Job: the fixed heart of an outrunner motor on a spraying drone. It holds the bearings and the stator, and stands on the arm's mount.

Heights are z above the arm's axis, on the motor's centreline. The mount is flat at z 31, with clearance holes for M5 at ±19, ±19. Two 6002 bearings (15 x 32 x 9) stand at z 31 to 40 and 52 to 61, with one spacer between their inner rings and another between their outer rings; the mount supports the lower one. The stator is bored 70 mm, runs from z 40 to 60 and is glued. Its coils lie from 40.5 mm radius outward and reach 3.5 mm below it at their inner ends, 4.3 mm at 55 mm radius. A spinning ring, 123 mm bore, comes down to z 36. Three 6 mm leads rise in a bundle 13 mm across, at x -46.

The rotor pulls up with 340 N through the bearings and twists the stator with up to 24 N m. The air gap needs bearings and stator concentric. Washed daily; 8,000 a year.

Concentricity decides the method. I die-cast the base in A380 with 0.5 mm left on the flat working faces and, because of the draft, 0.3 to 1.1 mm on the round ones. The foot and the bearings' bore are then turned in one chucking, and the stator's seat after them.

The bore is 31.98 mm, a light press for the outer rings. It ends at a 2 mm shoulder above z 61. Thrust lifts the inner rings, passes through the upper bearing and lands on that shoulder, so no circlip is needed.

The stator slips over a 69.94 mm spigot, with 0.06 mm for glue, and stands on a ledge at z 40.

Below is a 4 mm flange, 112 mm across. It ends at z 35, 0.7 mm under the coils and 1 mm below the spinning ring. Four thick ribs between hub and spigot hold the M5 threads, 11 mm deep, and four thin ribs stiffen between them. At 26.9 mm radius, 24 N m loads each screw with 223 N.

A 14 mm hole passes the leads. Powder coat covers the unmachined faces.

The ribs leave eight pockets between hub and spigot. With a closed floor, wash water would stand 25 mm deep there, about 40 ml in all, beside the bearings. So each pocket has a 3 mm drain through the spigot's foot at z 37, drilled inward from beyond the flange's edge, since the hub leaves no room for a drill inside. It clears the flange by 0.5 mm and the stator's ledge by 1.5 mm. The water leaves across the flange, under the coils. The lowest 0.5 mm, about 0.6 ml in all, lies below the drains and has to dry.

CAD program (FreeCAD, mm):

```python
"""Motor base."""

import math
import FreeCAD as App
import Part
from FreeCAD import Vector

MOUNT_TOP = 31
LEAD_HOLE = (-45, 16)
BASE_R, BASE_T, BASE_SCREW = 56, 4, 19
STATOR_BORE = 70
STATOR_FROM = 40
STATOR_TO = 60
BEARING_D = 32
BEARING_W = 9
BEARING_GAP = 12
BEARING_Z = (MOUNT_TOP, MOUNT_TOP + BEARING_W + BEARING_GAP)
HUB_FROM = BEARING_Z[1] + BEARING_W
Z = Vector(0, 0, 1)


def tan(angle):
    return math.tan(math.radians(angle))


def outline(points):
    """A closed wire in the XZ plane through corners (radius, z, corner radius if any)."""
    spots = [Vector(p[0], 0, p[1]) for p in points]
    arcs = []
    for k, p in enumerate(spots):
        radius = points[k][2] if len(points[k]) > 2 else 0
        if not radius:
            arcs.append((p, p, p, 0))
            continue
        a = (p - spots[k - 1]).normalize()
        b = (spots[(k + 1) % len(spots)] - p).normalize()
        turn = a.getAngle(b)
        run = radius * math.tan(turn / 2)
        middle = p + (b - a).normalize() * (radius / math.cos(turn / 2) - radius)
        arcs.append((p - a * run, middle, p + b * run, radius))
    edges = []
    for (start, middle, end, radius), following in zip(arcs, arcs[1:] + arcs[:1]):
        if radius:
            edges.append(Part.Arc(start, middle, end).toShape())
        edges.append(Part.LineSegment(end, following[0]).toShape())
    return Part.Wire(edges)


def turned(profile):
    """A profile (radius, z) revolved about z."""
    return Part.Face(outline(profile)).revolve(Vector(0, 0, 0), Z, 360)


def ring(bore, d, z0, z1):
    return turned([(bore / 2, z0), (d / 2, z0), (d / 2, z1), (bore / 2, z1)])


def pad(u0, u1, v0, v1, start, end, draft):
    """A rectangle extruded from start to end along z; it narrows on the way by the draft angle."""
    wires = []
    for z, inset in ((start, 0), (end, (end - start) * tan(draft))):
        a, b, c, d = u0 + inset, u1 - inset, v0 + inset, v1 - inset
        wires.append(Part.makePolygon([Vector(a, c, z), Vector(b, c, z), Vector(b, d, z), Vector(a, d, z), Vector(a, c, z)]))
    return Part.makeLoft(wires, True, True)


def around(solid, count, first=0):
    return [solid.rotated(Vector(0, 0, 0), Z, first + 360 * k / count) for k in range(count)]


PITCH = {3: 0.5, 4: 0.7, 5: 0.8, 6: 1, 8: 1.25, 12: 1.75}


def tapped(at, size, length):
    """The cutter of a tapped hole going up from a point; depth is to the drill's point."""
    d = round(size - PITCH[size], 1)
    depth = length + 3 * PITCH[size] + 0.3 * size
    cutter = turned([(0, -0.5), (size / 2, -0.5), (size / 2, length), (d / 2, length), (d / 2, depth - 0.3 * d), (0, depth)])
    return cutter.translated(at)


BASE_SCREWS = [(x, y) for x in (-BASE_SCREW, BASE_SCREW) for y in (-BASE_SCREW, BASE_SCREW)]
STOCK = 0.5  # left on die castings for the lathe
BASE_HOLES = [tapped(Vector(x, y, MOUNT_TOP), 5, 11) for x, y in BASE_SCREWS]
BASE_LIP, SEAT_R, BEARING_SEAT = HUB_FROM + 2, STATOR_BORE / 2 - 0.03, BEARING_D - 0.02
DRAIN_D, DRAIN_Z = 3, MOUNT_TOP + BASE_T + 2  # the drill passes 0.5 above the flange


def base_casting():
    foot, flange = MOUNT_TOP - STOCK, MOUNT_TOP + BASE_T
    body = turned([
        (BEARING_D / 2 - 0.3, foot),
        (BASE_R + 0.6, foot),
        (BASE_R + 0.4, flange),
        (SEAT_R + 3.2, flange, 0.8),
        (SEAT_R + 3, STATOR_FROM + STOCK),
        (SEAT_R + 0.8, STATOR_FROM + STOCK),
        (SEAT_R + 0.3, STATOR_TO),
        (SEAT_R - 2.2, STATOR_TO),
        (SEAT_R - 3.2, flange, 1),
        (20.4, flange, 1),
        (19.4, BASE_LIP),
        (13.9, BASE_LIP),
        (14, HUB_FROM - STOCK),
        (BEARING_D / 2 - 1.1, HUB_FROM - STOCK),
    ])
    ribs = around(pad(19, SEAT_R - 1.5, -4.6, 4.6, flange - 1, flange + 14, 3), 4, 45)
    ribs += around(pad(19, SEAT_R - 1.5, -1.8, 1.8, flange - 1, STATOR_TO - 4, 2), 4)
    body = body.fuse(ribs).removeSplitter()

    lead_r, lead_h = (LEAD_HOLE[1] - 2) / 2, BASE_T + 1
    cores = [Part.makeCone(lead_r, lead_r + lead_h * tan(3), lead_h, Vector(LEAD_HOLE[0] - 1, 0, foot))]
    cores += [Part.makeCone(3.9 / 2, 3.9 / 2 - 12 * tan(2), 12, Vector(x, y, foot)) for x, y in BASE_SCREWS]
    return body.cut(cores)


base = base_casting()
base = base.cut([
    Part.makeCylinder(65, 2, Vector(0, 0, MOUNT_TOP - 2)),
    ring(2 * BASE_R, 130, 25, 40),
    ring(2 * SEAT_R, 90, STATOR_FROM, 70),
])
base = base.cut(turned([
    (0, MOUNT_TOP),
    (BEARING_D / 2 + 0.4, MOUNT_TOP),
    (BEARING_SEAT / 2, MOUNT_TOP + 0.4),
    (BEARING_SEAT / 2, HUB_FROM),
    (0, HUB_FROM),
]))
base = base.cut(BASE_HOLES)
drain = Part.makeCylinder(DRAIN_D / 2, 9, Vector(SEAT_R + 4, 0, DRAIN_Z), Vector(-1, 0, 0))
base = base.cut(around(drain, 8, 22.5))  # a drain for each pocket between the ribs

result = base.removeSplitter()
Part.show(result)
```
